Close the underside of a crawler's body so that motors and gears stay dry. Behind a narrower nose, the body's bottom face is flat, 100 mm wide and 244 mm long.

Measured back from its front edge, the opening runs from 12 to 222 mm. It is 76 mm wide, central, with 9 mm corner radii. M4 threads, 8 mm deep, lie 46 mm each side of the centreline at 8, 65, 119, 173 and 230 mm. The face has no seal groove.

Outside there may be 10 m of sewage, 1 bar; inside there may be 0.5 bar of gas while the crawler stands in air. The ground is 30 mm below the face, and everything you add must stay within 15 mm of it. Fitters will take the cover off for service. Thirty are needed a year.

The cover has to seal a long opening and stay flat under pressure from either side. I mill it from 6061-T6, 100 × 244 × 6 mm.

Across the 76 mm opening, 1 bar gives 0.1 × 76² / 8 = 72 N mm per mm of length. On a 6 mm section that is 12 MPa, and the plate bows by only a few hundredths of a millimetre.

From inside, 0.5 bar pushes the cover off with 0.05 × 82 × 216, about 890 N, or 89 N a screw. Fitters must let the gas out at the body's fill valve before they loosen any screw.

The body's face is plain, so the groove is in the cover. It follows the opening 3 mm outside its edge, 2.7 mm wide and 1.5 mm deep. A 2 mm cord is squeezed by a quarter there. The ten 4.5 mm screw holes lie outside the groove with 1.4 mm of land between, so the screws need no seals of their own.

The corners are rounded to 3 mm, and the lower outer edge has a 0.4 mm chamfer. With button heads the cover takes about 8 mm of the room below.

The model, in build123d:

```python
"""Belly plate: x across, y forward, z up. The sealing face is z = 0; the front edge is y = 38, so a place lies 38 - y behind it."""

from build123d import *

X, Y, Z = Vector(1, 0, 0), Vector(0, 1, 0), Vector(0, 0, 1)
SIDES = (1, -1)
CUT = Mode.SUBTRACT
CLEARANCE = {2: 2.4, 2.5: 2.9, 3: 3.4, 4: 4.5, 5: 5.5, 6: 6.6, 8: 9}
LEAD = 0.4
GROOVE_W = 2.7
GROOVE_H = 1.5
CORD_OUT = 3
FRAME_IN = 50
BODY_W = FRAME_IN
BODY_REAR = -206
BODY_FRONT = 38
BAY_R = 9
LOWER_BAY = ((-38, 38), (-184, 26))
BELLY_T = 6
BELLY_SCREWS = [(s * 46, y) for s in SIDES for y in (30, -27, -81, -135, -192)]


def at(point, way=Z, spin=0):
    """A place whose z axis points along way; its x axis is +X (+Y if way lies along X), turned by spin."""
    return Location(Plane(point, x_dir=Y if abs(way.X) > 0.9 else X, z_dir=way)) * Rot(0, 0, spin)


def outline(points, plane=Plane.XY):
    """A sketch through points (u, v) or (u, v, corner radius)."""
    flat = [p[:2] for p in points]
    turning = sum(a[0] * b[1] - a[1] * b[0] for a, b in zip(flat, flat[1:] + flat[:1]))
    with BuildSketch(plane) as sketch:
        Polygon(*(flat if turning > 0 else flat[::-1]), align=None)
        for u, v, r in (p for p in points if len(p) == 3 and p[2]):
            fillet(sketch.vertices().sort_by_distance((u, v, 0))[0], r)
    return sketch.sketch


def oblong(us, vs, r=0, plane=Plane.XY):
    return outline([(us[0], vs[0], r), (us[1], vs[0], r), (us[1], vs[1], r), (us[0], vs[1], r)], plane)


def block(xs, ys, zs, r=0, mode=Mode.ADD):
    extrude(oblong(xs, ys, r, Plane.XY.offset(min(zs))), abs(zs[1] - zs[0]), mode=mode)


def turned(points, *places, mode=Mode.ADD):
    """Revolves points (radius, z) or (radius, z, corner radius) about z, at each place."""
    solid = revolve(outline(points, Plane.XZ), Axis.Z, mode=Mode.PRIVATE)
    add([place * solid for place in places or [Location()]], mode=mode)


def hole(spots, way, *steps, lead=0):
    """Stepped holes, each step (diameter, depth), from spots on a face that looks along way."""
    r = steps[0][0] / 2
    points, top = [(0, 0), (r + lead, 0)] if lead else [(0, 0)], -lead
    for d, depth in steps:
        points += [(d / 2, top), (d / 2, -depth)]
        top = -depth
    turned([*points, (0, top)], *[at(spot, way) for spot in spots], mode=CUT)


def cord_groove(room, plane):
    face = room.faces()[0].outer_wire()
    land = Face(face.offset_2d(CORD_OUT + GROOVE_W / 2), [face.offset_2d(CORD_OUT - GROOVE_W / 2)])
    extrude(plane * land, GROOVE_H, dir=-plane.z_dir, mode=CUT)


def rim(part, axis, *ends):
    """The outer edges of the first (0) or last (-1) faces along an axis."""
    return [e for end in ends for f in part.faces().filter_by(axis).group_by(axis)[end] for e in f.outer_wire().edges()]


with BuildPart() as plate:
    block((-BODY_W, BODY_W), (BODY_REAR, BODY_FRONT), (-BELLY_T, 0), 3)
    chamfer(rim(plate, Axis.Z, 0), LEAD)
    cord_groove(oblong(*LOWER_BAY, BAY_R), Plane.XY)
    hole([(x, y, 0) for x, y in BELLY_SCREWS], Z, (CLEARANCE[4], BELLY_T))

result = plate.part
```
